We need the bottom plate of a walking robot's body, 3,000 a year. It carries the main board and cells, and stiffens the hips above it. All positions are from the centre of the robot's body, y to the rear.

- M3 posts above: (±35, ±41) and (±35, 13.5). The last two bring down up to 0.23 N m from the middle legs.
- M3 board standoffs: (±28, ±23) and (0, 49).
- Sensor bracket: M2 at (±12.5, -63.5).
- Two cells, 18.4 mm across and up to 67.3 long, lie along y at x = ±9.55 and are changed from below. Their cover is screwed on with M3 at (0, ±39.5).
- Six hip servos stand above, axes at (±43.5, 0), pointing sideways, and (±31.6, ±56.6), pointing out at 45°. Each case, 23 × 12 mm, reaches 17.5 mm inward of its axis and must come out downward with this plate in place. Its inner screw, 19.75 mm inward, is driven from below.

The plate is 1.5 mm 6061-T6, laser cut, because it is all outline and holes and 3,000 a year justifies no die.

The hatch is 39 × 68 mm. The cells measure 37.5 mm across the pair and 67.3 mm at their longest, so they just drop through. The cover needs threads, and 1.5 mm gives M3 only three pitches for a screw that is often undone. The two holes at (0, ±39.5) are therefore 4.25 mm, +0.08/-0, for self-clinching nuts. The shank of an M3 nut measures up to 4.22 mm, so a 4.2 mm hole would be up to 0.02 mm too tight.

Each hip servo gets a notch in the rim, 0.5 mm clear of its case, so it can be drawn down out of the chassis, then outward and down until its lugs are past the plate. A 4 mm wide slot at the inner end of each notch lets the driver reach the inner screw. Beside the hatch this leaves 2.25 mm of metal at the middle hips.

Seven windows lighten the remaining areas, placed away from the posts that carry the hip loads.

CAD program (build123d, mm):

```python
"""Belly plate."""

from build123d import *

SHEET = 1.5
M2_CLEAR = 2.2
M3_CLEAR = 3.2
CASE_W, CASE_NOSE, CASE_TAIL = 12.0, 5.5, -17.5
CASE_L = CASE_NOSE - CASE_TAIL
LUG_PITCH = 27.5
POST_XY = (35.0, 41.0)
HIP_POSTS = [(k * POST_XY[0], 13.5) for k in (1, -1)]  # behind each middle hip, which would else twist the chassis
CORNER_HIP, MIDDLE_HIP, CORNER_SPLAY = (31.6, 56.6), 43.5, 45.0
BODY_X, NOSE_Y, WAIST_X = 38.5, 70.5, 32.0
BELLY_RIM = [(24, -NOSE_Y), (24, -65), (20, -61), (20, -53), (28, -45.5), (BODY_X, -45.5), (BODY_X, -12.5), (WAIST_X, -6),
             (WAIST_X, 6), (BODY_X + 1, 8.5), (BODY_X + 1, 45.5), (13, 45.5), (5, 53.5)]  # +x half, from front to rear
HATCH = (39.0, 68.0)
BELLY_WINDOWS = [((29.0, 31.5), (12.0, 8.0)), ((29.0, -31.5), (12.0, 8.0)), ((28.0, -14.0), (9.0, 9.0)), ((0, -52.5), (26.0, 14.0))]  # on both sides
PASSAGE_PLAY, DRIVER_D = 0.5, 4.0  # a swing servo is unscrewed and drawn out past the belly plate
COVER_HOLES = [(0, 39.5), (0, -39.5)]
CLINCH_HOLE = 4.25  # +0.08/-0; the shank of a self-clinching M3 nut measures up to 4.22
TAB_HOLE_XY = (12.5, -63.5)
STANDOFF_XY = (28.0, 23.0)
REAR_STANDOFF = (0, 49.0)
LEGS = {f"{side} {place}": (k * x, y, 90 - k * (90 - heading), -k)
        for side, k in (("left", 1), ("right", -1))
        for place, x, y, heading in (("front", CORNER_HIP[0], -CORNER_HIP[1], -CORNER_SPLAY), ("middle", MIDDLE_HIP, 0, 0), ("rear", *CORNER_HIP, CORNER_SPLAY))}


def four(x, y):
    """A place in all four quadrants."""
    return list(dict.fromkeys((a * x, b * y) for b in (1, -1) for a in (1, -1)))


def both_sides(points):
    """An outline from its +x half."""
    return [*points, *((-x, y) for x, y in reversed(points))]


HIP_PLACES = [Location((x, y), heading) for x, y, heading, _ in LEGS.values()]
TAB_HOLES = [(k * TAB_HOLE_XY[0], TAB_HOLE_XY[1]) for k in (1, -1)]
STANDOFFS = [*four(*STANDOFF_XY), REAR_STANDOFF]


def belly_outline():
    with BuildSketch() as belly:
        Polygon(*both_sides(BELLY_RIM), align=None)
        with Locations(*[hip * Pos(CASE_TAIL - PASSAGE_PLAY, 0) for hip in HIP_PLACES]):
            Rectangle(CASE_L, CASE_W + 2 * PASSAGE_PLAY, align=(Align.MIN, Align.CENTER), mode=Mode.SUBTRACT)
        fillet(belly.vertices(), 1.5)
        with Locations(*[hip * Pos(CASE_TAIL, 0) for hip in HIP_PLACES]):
            SlotCenterToCenter(LUG_PITCH - CASE_L, DRIVER_D, mode=Mode.SUBTRACT)
        RectangleRounded(*HATCH, 1.5, mode=Mode.SUBTRACT)
        for (x, y), size in BELLY_WINDOWS:
            with Locations(*{(x, y), (-x, y)}):
                RectangleRounded(*size, 2, mode=Mode.SUBTRACT)
        with Locations(*four(*POST_XY), *HIP_POSTS, *STANDOFFS):
            Circle(M3_CLEAR / 2, mode=Mode.SUBTRACT)
        with Locations(*TAB_HOLES):
            Circle(M2_CLEAR / 2, mode=Mode.SUBTRACT)
        with Locations(*COVER_HOLES):
            Circle(CLINCH_HOLE / 2, mode=Mode.SUBTRACT)
    return belly.sketch


with BuildPart() as belly:
    extrude(belly_outline(), SHEET)

result = belly.part
```
